- Carries the stator and shaft bearings of a direct-drive drone motor.
- Datum: the top face of the mounting plate, z up on the rotor's axis.
- Plate: 42 mm centring hole; four M5 screws from below at x = ±16, y = ±45; a 16 mm hole for the phase leads at x = 0, y = 41; an open window from x = -66 to -28, 60 mm wide.
- Bought stator: 54 mm bore with a flat 26 mm from the axis, from z = 18 to 46, bonded on. Its flat faces +x when its leads are over their hole. Its windings reach down to z = 8.
- Two 6003 bearings (17 x 35 x 10) at z = 5 to 15 and 36 to 46. Their inner rings are clamped over a 21 mm spacer.
- The air gap to the spinning magnets is only 0.7 mm.
- Loads: 450 N of thrust upward, 35 N m of torque.
- The motor is cooled by air drawn through it. Rain gets in.
- 400 a year.

With a 0.7 mm air gap, stator and bearings must share one axis, so I turn both from one piece of 6061 bar. A hub of 54 mm carries the stator. One bearing sits inside its top and one inside its foot, in 34.98 mm bores that press on their outer rings.

Between the seats a shoulder with a 31 mm bore parts the bearings. Its faces are 21 mm apart and placed within 0.02 mm, to match the spacer; otherwise clamping the inner rings would load the balls.

The flange is 112 mm across and 7 mm thick, which stays 1 mm under the lowest winding. It has M5 threads for the plate's screws. A 3 mm pilot enters the plate's 42 mm hole. The stator rests on a 60 mm shoulder at z = 18, and a milled flat on the hub turns its leads over their hole and backs up the bond against torque.

Seven 16 mm holes go through the flange. One is for the leads, and the three over the plate's window let air in; the other three only lighten it.

The model, in FreeCAD:

```python
"""Motor base. The plate's top face, z = 0 in the brief, lies at z = 39 here."""

import math
import FreeCAD as App
import Part
from FreeCAD import Vector

LEAD_IN = 0.5
PLATE_Z = 31
PLATE_T = 8
PLATE_TOP = PLATE_Z + PLATE_T
MOTOR_SCREWS = [(x, y) for x in (-16, 16) for y in (-45, 45)]
PHASE_WAY = (0, 41, 0)
BASE_D, BASE_T, PILOT_D, PILOT_L, STATOR_BORE, STATOR_SHOULDER = 112, 7, 42, 3, 54, 60
STACK_Z = 57
STACK_L = 28
STACK_TOP = STACK_Z + STACK_L
BEARING, BEARING_SEAT = (17, 35, 10), 34.98  # 6003, its outer ring pressed in (N7)
BEARING_Z = (44, STACK_TOP - BEARING[2])


def sin(degrees):
    return math.sin(math.radians(degrees))


def cos(degrees):
    return math.cos(math.radians(degrees))


def holes(places, d, depth):
    """Holes that go into the piece against each place's z axis."""
    return [Part.makeCylinder(d / 2, depth, Vector(x, y, z - depth)) for x, y, z in places]


def block(x, y, z):
    """A box between two values on each axis."""
    return Part.makeBox(x[1] - x[0], y[1] - y[0], z[1] - z[0], Vector(x[0], y[0], z[0]))


def turned(points):
    """Revolves corners (radius, z) about z."""
    corners = [Vector(r, 0, z) for r, z in points]
    face = Part.Face(Part.makePolygon(corners + corners[:1]))
    return face.revolve(Vector(0, 0, 0), Vector(0, 0, 1), 360)


def ring_of(radius, count, z, start=0):
    return [(radius * cos(start + 360 * k / count), radius * sin(start + 360 * k / count), z) for k in range(count)]


BASE_VENTS = ring_of(41, 2, 0) + ring_of(41, 4, 0, 35)[::2] + ring_of(41, 4, 0, -35)[::2] + [PHASE_WAY]
STATOR_FLAT = STATOR_BORE / 2 - 1  # it clocks the stator's leads over their hole
KEY_FLAT = STATOR_FLAT - 0.1
BASE_VENT_D, SHOULDER_BORE, SLIP = 16, 31, 0.02  # slip: play on the radius of a pilot
BASE_PROFILE = [(PILOT_D / 2 - SLIP - LEAD_IN, PLATE_TOP - PILOT_L), (PILOT_D / 2 - SLIP, PLATE_TOP - PILOT_L + LEAD_IN), (PILOT_D / 2 - SLIP, PLATE_TOP), (BASE_D / 2, PLATE_TOP),
                (BASE_D / 2, PLATE_TOP + BASE_T), (STATOR_SHOULDER / 2, PLATE_TOP + BASE_T), (STATOR_SHOULDER / 2, STACK_Z), (STATOR_BORE / 2 - SLIP, STACK_Z),
                (STATOR_BORE / 2 - SLIP, STACK_TOP - LEAD_IN), (STATOR_BORE / 2 - SLIP - LEAD_IN, STACK_TOP)]


def make_motor_base():
    seat, top, foot = BEARING_SEAT / 2, PLATE_TOP + BASE_T, PLATE_TOP - PILOT_L
    base = turned([*BASE_PROFILE, (seat + LEAD_IN, STACK_TOP), (seat, STACK_TOP - LEAD_IN), (seat, BEARING_Z[1]), (SHOULDER_BORE / 2, BEARING_Z[1]),
                   (SHOULDER_BORE / 2, BEARING_Z[0] + BEARING[2]), (seat, BEARING_Z[0] + BEARING[2]), (seat, foot + LEAD_IN), (seat + LEAD_IN, foot)])
    base = base.cut(holes([(x, y, top) for x, y in MOTOR_SCREWS], 5, BASE_T))
    base = base.cut(holes([(x, y, top) for x, y, _ in BASE_VENTS], BASE_VENT_D, BASE_T))
    base = base.cut(block((KEY_FLAT, STATOR_BORE), (-STATOR_BORE, STATOR_BORE), (STACK_Z, STACK_TOP)))
    return base.removeSplitter()


result = make_motor_base()
Part.show(result)
```
